The cross-axis drive shaft of a laser cutter turns in two 6001 bearings (12 x 28 x 8 mm) at up to 350 rpm. Two gaps on its 12 mm journal have to be kept at 10 mm: one between the two bearings, the other between the lower bearing and the pulley beneath it.

Whatever fills them may touch only the inner rings, whose faces end at about 17 mm diameter, and must turn with the shaft. The second gap lies inside a 24 mm hole in a plate. Axial load is only what is needed to hold the stack together. Both places should take the same piece: 200 a year.

Both gaps are the same length on the same journal, so one plain ring serves twice. It is drilled, parted off and faced from C45 bar, then blackened.

The outside diameter is 16 mm. That bears on the inner ring's face but stays inside its 17 mm edge, so it can't rub on the seal or the outer ring, and it leaves 4 mm all round in the plate's hole. The bore is 12.2 mm: it slides over the journal by hand and doesn't try to locate anything. The wall is 1.9 mm, plenty for a light axial load.

Length is the one dimension that matters. The ends are faced square at 10 mm, because a tilted face would press the bearing rings out of line.

The part in CadQuery (millimetres):

```python
"""X spacer."""

import cadquery as cq

B6001 = (12, 28, 8)
AXLE_COLLAR = 16
X_SPACER_L = 10

result = (
    cq.Workplane("XY")
    .circle(AXLE_COLLAR / 2)
    .circle(B6001[0] / 2 + 0.1)
    .extrude(X_SPACER_L)
)
```
